- In a two-axis camera gimbal, this part joins the roll motor behind the camera to the tilt motor at its left.
- Datum: crossing of the two axes; x right as seen from in front, y back, z up, mm.
- Roll motor: its turning face, 22.5 across, looks forward at y = 34. Three M2 threads on a 12 circle, one at the top; hollow shaft, bore 2.8.
- Tilt motor: its fixed face, 22.5 across, sits at x = −37, motor toward +x. Three M2 threads on a 16 circle, one at the front. A sensor, 10.8 across, stands 1.5 out behind that face.
- Two 1 mm leads run from the roll shaft to behind the tilt motor.
- Stop screws: M3 at (0, 15) in x and z, pointing back; M2 at (−16, 4), pointing forward.
- The camera sweeps a 29 radius about the tilt axis.
- It carries about 0.13 kg; motor torque peaks at 0.03 N m.
- Yearly need: 100.

Two motor faces at right angles call for an L. One strip of 3.04 mm aluminium 5052, laser-cut and bent once, gives both faces without a joint that could slip.

The thickness comes from the stop screws, which thread straight into the sheet: 3.04 mm is six pitches of M3. The load on the roll stop is small, 0.03 N m / 15 mm = 2 N.

The back leg's inner face lies at y = 31, 2 mm outside the camera's sweep. The legs are 14 mm wide and end in 22.5 mm discs that match the motors. The bend has a 5 mm inner radius.

A 6 mm hole passes the leads from the roll shaft. An 11 mm hole takes the tilt motor's sensor. From that hole a slot 3 mm wide runs back toward the bend, so the leads cross to the outside within the sheet's thickness. An 8 mm wide lug above the roll axis holds the M3 stop.

The part in CadQuery (millimetres):

```python
"""Roll arm."""

from math import cos, radians, sin
import cadquery as cq

M2_CLEAR = 2.2
MIDDLE = 1.9
THICK = 3.04
GM_D = 22.5
GM_L = 13
GM_BASE_CIRCLE = 16
GM_ROTOR_CIRCLE = 12
GM_PORT, ROLL_PORT = 11, 6
ROLL_ARM_W, ROLL_ARM_BEND, ROLL_ARM_SIDE, ROLL_ARM_BACK = 14, 5, 37, 31
ROLL_ARM_SLOT = (18, 3)
ROLL_STOP_AT = 15
ROLL_STOP_LUG = 8
HUB_L = 7
CARRIER_X = -ROLL_ARM_SIDE + GM_L + HUB_L
STOP_Z = 4
STOP_X = CARRIER_X + MIDDLE / 2


def polar(radius, angle):
    return radius * cos(radians(angle)), radius * sin(radians(angle))


GM_BASE_HOLES = [polar(GM_BASE_CIRCLE / 2, a) for a in (60, 180, 300)]
GM_ROTOR_HOLES = [polar(GM_ROTOR_CIRCLE / 2, a) for a in (60, 180, 300)]
ROLL_FACE = cq.Plane(origin=(0, ROLL_ARM_BACK, 0), xDir=(0, 0, -1), normal=(0, -1, 0))
TILT_FACE = cq.Plane(origin=(-ROLL_ARM_SIDE, 0, 0), xDir=(0, 1, 0), normal=(1, 0, 0))


def angle_section(corner, ends, radius, thickness, width):
    """A strip bent through a right angle. corner: the inner faces' meeting point; ends: how far the legs reach from it along x and y."""
    (x, y), (u, v) = corner, ends
    out_x, out_y = x - thickness * u / abs(u), y - thickness * v / abs(v)
    return (
        cq.Workplane("XY")
        .polyline([(x + u, y), (x, y), (x, y + v), (out_x, y + v), (out_x, out_y), (x + u, out_y)])
        .close()
        .extrude(width / 2, both=True)
        .edges(cq.selectors.NearestToPointSelector((x, y, 0)))
        .fillet(radius)
        .edges(cq.selectors.NearestToPointSelector((out_x, out_y, 0)))
        .fillet(radius + thickness)
    )


arm = angle_section(
    (-ROLL_ARM_SIDE, ROLL_ARM_BACK), (ROLL_ARM_SIDE, -ROLL_ARM_BACK), ROLL_ARM_BEND, THICK, ROLL_ARM_W
)
back = cq.Workplane("XZ", origin=(0, ROLL_ARM_BACK, 0))
arm = arm.union(
    back.center(0, ROLL_STOP_AT / 2)
    .slot2D(ROLL_STOP_AT + ROLL_STOP_LUG, ROLL_STOP_LUG, 90)
    .extrude(-THICK)
)

for face, port, holes in ((ROLL_FACE, ROLL_PORT, GM_ROTOR_HOLES), (TILT_FACE, GM_PORT, GM_BASE_HOLES)):
    arm = arm.union(cq.Workplane(face).circle(GM_D / 2).extrude(-THICK))
    arm = arm.cut(cq.Workplane(face).circle(port / 2).extrude(-THICK))
    arm = arm.cut(cq.Workplane(face).pushPoints(holes).circle(M2_CLEAR / 2).extrude(-THICK))

arm = arm.cut(
    cq.Workplane(TILT_FACE).center(ROLL_ARM_SLOT[0] / 2, 0).slot2D(*ROLL_ARM_SLOT).extrude(-THICK)
)
arm = arm.cut(
    cq.Workplane("XZ", origin=(0, ROLL_ARM_BACK, 0)).pushPoints([(STOP_X, STOP_Z)]).circle(2 / 2).extrude(-THICK)
)
arm = arm.cut(
    cq.Workplane("XZ", origin=(0, ROLL_ARM_BACK, 0)).pushPoints([(0, ROLL_STOP_AT)]).circle(3 / 2).extrude(-THICK)
)

result = arm
```
